This is the top panel of a laser engraver's lifting lid, through which pupils watch a 20 W, 450 nm beam at work. With positions from the machine's front face and its middle, an aluminium edge profile grips it in front (slot bottom at 10 mm, M4 screws at 15 mm) and an aluminium hinge bar behind (slot bottom at 385.7 mm, M4 screws at 377 mm); both slots are 4.2 mm high and both screw rows stand at ±92 and ±276 mm, with hinge screws at 374 mm, ±152.5 and ±189.5 mm. Two 25 N gas springs push on brackets held by M4 screws at ±272 mm, 172.5 and 207.5 mm back; between brackets and panel lie acrylic ribs, 20 mm wide and 8 mm thick, glued under the panel from 24 to 366 mm back. An optional camera needs a 20 mm view at 288 mm, between M4 screws 44 mm apart; until one is fitted, an aluminium cover of 78 x 34 x 1.5 mm, held on top by foam tape, closes all three holes. The lid is 608 mm wide, sees changes of 40 K, and 3,000 are built yearly.

The panel must show the work, stop blue light and stay light enough for a child to lift. Orange shielding acrylic, 4 mm thick, does all three: 608 x 375 mm of it weigh about 1.1 kg. It is laser-cut, so the many holes cost little and need no tool.

The two aluminium profiles keep the long edges straight, and the glued ribs stiffen the short ones. The sheet stops 0.2 mm short of each slot's bottom. Across the width, acrylic outgrows aluminium by 0.5 mm at ±276 mm over 40 K, so the profile holes there and at the hinges are slots, 1.2 mm longer than wide. Those at ±92 mm are round and locate the panel.

The bracket holes are plain 4.5 mm rounds, since nothing there ties them to a long metal bar. The camera's hole and its two screw holes are cut in every panel, so that a camera can be added without drilling acrylic in a school. Left open, they would let blue light out toward the pupils' eyes: the laser must not run unless the aluminium cover, or a camera that closes them as well, is in place.

The part in build123d (millimetres):

```python
"""Lid roof."""

from functools import cache
from build123d import *

HALF = 304
SIDES = (-1, 1)
PANEL = 4
SLOT_ROOT = 10
PROFILE_SCREW = 15
EDGE_SCREWS = (-276, -92, 92, 276)
SLIDE_FROM, PANEL_SLIDE = 100, 1.2          # further from the middle, the acrylic's holes for the bars' screws are slots: 40 K move it 0.5 against the bars
HINGE_Y = 388
HINGE_X = 171
HINGE_HOLES = 37
HINGE_REACH = 14
BAR_GAP = 0.3
BAR_WEB = 2
BAR_SCREW = 11
LID_RIB_X = 272
CAMERA_Y = 288
CAMERA_D = 20
CAMERA_HOLES = 44
LID_BALL = (190, 262)
BRACKET_HOLES = 35
CUT = Mode.SUBTRACT
CLEAR = {2: 2.4, 2.5: 2.9, 3: 3.4, 4: 4.5, 5: 5.5}


def span(x0, x1, y0, y1, mode=Mode.ADD):
    """A rectangle between these limits, in the sketch that is being drawn."""
    with Locations(((x0 + x1) / 2, (y0 + y1) / 2)):
        Rectangle(abs(x1 - x0), abs(y1 - y0), mode=mode)


def disc(x, y, d, mode=Mode.ADD):
    with Locations((x, y)):
        Circle(d / 2, mode=mode)


HINGE_SCREWS = [s * HINGE_X + k * HINGE_HOLES / 2 for s in SIDES for k in SIDES]
BAR_POINTS = [(x, BAR_SCREW) for x in EDGE_SCREWS] + [(x, HINGE_REACH) for x in HINGE_SCREWS]


def round_holes(points, d):
    with Locations(*points):
        Circle(d / 2, mode=CUT)


def bar_holes(points):
    """For the screws that join acrylic to an aluminium bar along x."""
    round_holes([p for p in points if abs(p[0]) < SLIDE_FROM], CLEAR[4])
    with Locations(*[p for p in points if abs(p[0]) > SLIDE_FROM]):
        SlotCenterToCenter(PANEL_SLIDE, CLEAR[4], mode=CUT)


PANEL_GAP = BAR_GAP + BAR_WEB + 0.2
BRACKET_SCREWS = [(s * LID_RIB_X, LID_BALL[0] + k * BRACKET_HOLES / 2) for s in SIDES for k in SIDES]


@cache
def make_lid_roof():
    with BuildPart() as p:
        with BuildSketch():
            span(-HALF, HALF, SLOT_ROOT + 0.2, HINGE_Y - PANEL_GAP)
            disc(0, CAMERA_Y, CAMERA_D, CUT)
            bar_holes([(x, HINGE_Y - y) for x, y in BAR_POINTS] + [(x, PROFILE_SCREW) for x in EDGE_SCREWS])
            round_holes(BRACKET_SCREWS + [(k * CAMERA_HOLES / 2, CAMERA_Y) for k in SIDES], CLEAR[4])
        extrude(amount=PANEL)
    return p.part


result = make_lid_roof()
```
